Rear half of the case of a two-finger fruit picker. It holds the servo and one end of every finger shaft.

- Datum: z from the tool flange, x across, y = 0 where the front half meets it; this half lies at -y.
- Mounting spigot: 30 mm, z = 6 to 20, with an M4 screw from behind at x = 0, z = 13.
- Servo: x = -10 to 18, z = 23 to 69, back at y = -19.5. M3 screws from behind at (x, z) = (-5, 31.1) and (13, 59.1).
- Shafts: 6 mm at x = ±16, z = 81, ending at y = -21.7; 5 mm at x = ±32, z = 66, ending at y = -20. Each brings up to 250 N and swings less than half a turn.
- Finger links fill y = 0 to -10 and swing out at the top and sides.
- Front half: five 2.9 mm tapping screws at (±29, 16), (±41, 38), (0, 99.5).
- A 2 mm lamp lead leaves on the +x side.
- Light weight; juice and humidity; 40 yearly.

Bosses, pockets and a curved outline in one light shell, forty times a year, suit nylon powder printing. It needs no mould or supports, and PA12 also serves as a bearing for slow shafts.

The shell is 25 mm deep with 3 mm sides and a 5.5 mm back, on whose inner face the servo rests. The upper sides are cut away to 10.4 mm depth, so the links can swing. A solid block round the 30 mm socket takes the M4 screw.

Printed holes aren't round enough for the fingers, so the bearings are drilled afterwards to 6.1 and 5.1 mm, each 10 mm long. The mouths before them are wider, so the drill cuts only the working length. The 5 mm shafts fill 7.6 mm of theirs, so the pressure is at most 250 / (5 × 7.6) = 7 MPa.

Five 8 mm posts have 2.3 mm holes for the tapping screws. Counterbores sink the servo's screw heads, and a 3 mm hole passes the lamp lead. Outer edges have a 2 mm chamfer.

The part in CadQuery (millimetres):

```python
"""Picker back. One half of a gripper's case: the servo sits in the back (side -1), the gears in the front (side 1)."""

import math
import cadquery as cq

COUPLING, SPIGOT_D, SPIGOT_TOP, SPIGOT_SCREW_Z = 6, 30, 20, 13
OUTER_OUT = 16
OUTER_BACK = 15
KNUCKLE_HALF = 10
CASE_HALF, CASE_FLOOR, CASE_WALL = 25, 19.5, 3
GEAR_TEETH = 32
PINION_TEETH = 18
PINION_X = 4
GEAR_Z = 81
GEAR_X, GEAR_CENTRES = GEAR_TEETH / 2, (GEAR_TEETH + PINION_TEETH) / 2
INNER_PIVOT_BORE, OUTER_PIVOT_BORE, PIVOT_FLOOR, PIVOT_LENGTH = 6.1, 5.1, 22.4, 10  # drilled out after sintering
LAMP_LEAD_Y, LAMP_LEAD_BACK = 13.5, 30
OUTLINE = [(38, COUPLING, 2), (51, 34, 30), (46, 72, 30), (37, 106, 10)]
POSTS = [(-29, 16), (29, 16), (-41, 38), (41, 38), (0, 99.5)]
CLEAR = {2.5: 2.9, 3: 3.4, 4: 4.5, 5: 5.5, 6: 6.6, 8: 9}

SERVO_Z = GEAR_Z - math.sqrt(GEAR_CENTRES ** 2 - (GEAR_X - PINION_X) ** 2)
SERVO_SCREWS = [(PINION_X + k * 9, SERVO_Z - 14 + k * 14) for k in (-1, 1)]


def rounded(points):
    """A sketch whose corners have their third number as radius."""
    corners = [(x, z) for x, z, r in points]
    sketch = cq.Sketch().polygon([*corners, corners[0]])
    for x, z, r in points:
        sketch = sketch.vertices(cq.selectors.NearestToPointSelector((x, z, 0))).fillet(r).reset()
    return sketch


def case_face(inset):
    half = [(x - inset, z + (inset if z == COUPLING else -inset * (k == len(OUTLINE) - 1)), max(r - inset, 1)) for k, (x, z, r) in enumerate(OUTLINE)]
    return rounded(half + [(-x, z, r) for x, z, r in half[::-1]])


def rods(places, d, start, depth):
    """Cylinders at (x, z), from this far behind the parting face towards the back."""
    return cq.Workplane("XZ").workplane(offset=start).pushPoints(places).circle(d / 2).extrude(depth)


def drill(x, z, d, start, depth):
    """A drilled hole with its conical end."""
    return (
        cq.Workplane("XY", origin=(x, -start, z))
        .polyline([(0, 0), (d / 2, 0), (d / 2, -depth), (0, -depth - 0.3 * d)])
        .close()
        .revolve(360, (0, 0), (0, 1))
    )


# Each shaft's x, z and bore, and how far from the middle the bosses end
beside = KNUCKLE_HALF + 0.3
shafts = [
    (k * x, z, d)
    for x, z, d in [(GEAR_X, GEAR_Z, INNER_PIVOT_BORE), (GEAR_X + OUTER_OUT, GEAR_Z - OUTER_BACK, OUTER_PIVOT_BORE)]
    for k in (-1, 1)
]

case = cq.Workplane("XZ").placeSketch(case_face(0)).extrude(CASE_HALF)
case = case.faces("<Y").edges().chamfer(2)
case = case.cut(cq.Workplane("XZ").placeSketch(case_face(CASE_WALL)).extrude(CASE_FLOOR))

# Openings for the knuckles
low, high = GEAR_Z - OUTER_BACK - 12, GEAR_Z + 40
case = case.cut(
    cq.Workplane("XZ")
    .pushPoints([(k * (4.5 + 60) / 2, (low + high) / 2) for k in (-1, 1)])
    .rect(60 - 4.5, high - low)
    .extrude(KNUCKLE_HALF + 0.4)
)

# Spigot block and bosses
case = case.union(
    cq.Workplane("XZ")
    .center(0, (COUPLING + 1 + SPIGOT_TOP) / 2)
    .rect(39, SPIGOT_TOP - COUPLING - 1)
    .extrude(CASE_FLOOR)
)
case = case.union(rods(POSTS, 8, 0, CASE_FLOOR))
for x, z, d in shafts:
    case = case.union(rods([(x, z)], 2 * math.floor(d) - 1, beside, CASE_FLOOR - beside))

# Spigot
case = case.cut(cq.Workplane("XY", origin=(0, 0, COUPLING)).circle(SPIGOT_D / 2).extrude(SPIGOT_TOP - COUPLING + 0.5))

# Plain bearings
bearing = PIVOT_FLOOR - PIVOT_LENGTH
for x, z, d in shafts:
    case = case.cut(rods([(x, z)], math.ceil(d), beside, bearing - beside))
    case = case.cut(drill(x, z, d, bearing, PIVOT_LENGTH))

# Spigot screw
case = case.cut(rods([(0, SPIGOT_SCREW_Z)], CLEAR[4], 0, CASE_HALF))
case = case.cut(rods([(0, SPIGOT_SCREW_Z)], 7.6, CASE_FLOOR, CASE_HALF))

# Lamp lead
case = case.cut(cq.Workplane("YZ", origin=(38, -LAMP_LEAD_Y, GEAR_Z - LAMP_LEAD_BACK)).circle(3 / 2).extrude(20))

# Case and servo screws
case = case.cut(rods(POSTS, 2.3, 0, 15))
case = case.cut(rods(SERVO_SCREWS, CLEAR[3], 0, CASE_HALF))
case = case.cut(rods(SERVO_SCREWS, 6.2, CASE_HALF - 2.5, CASE_HALF))

result = case
```
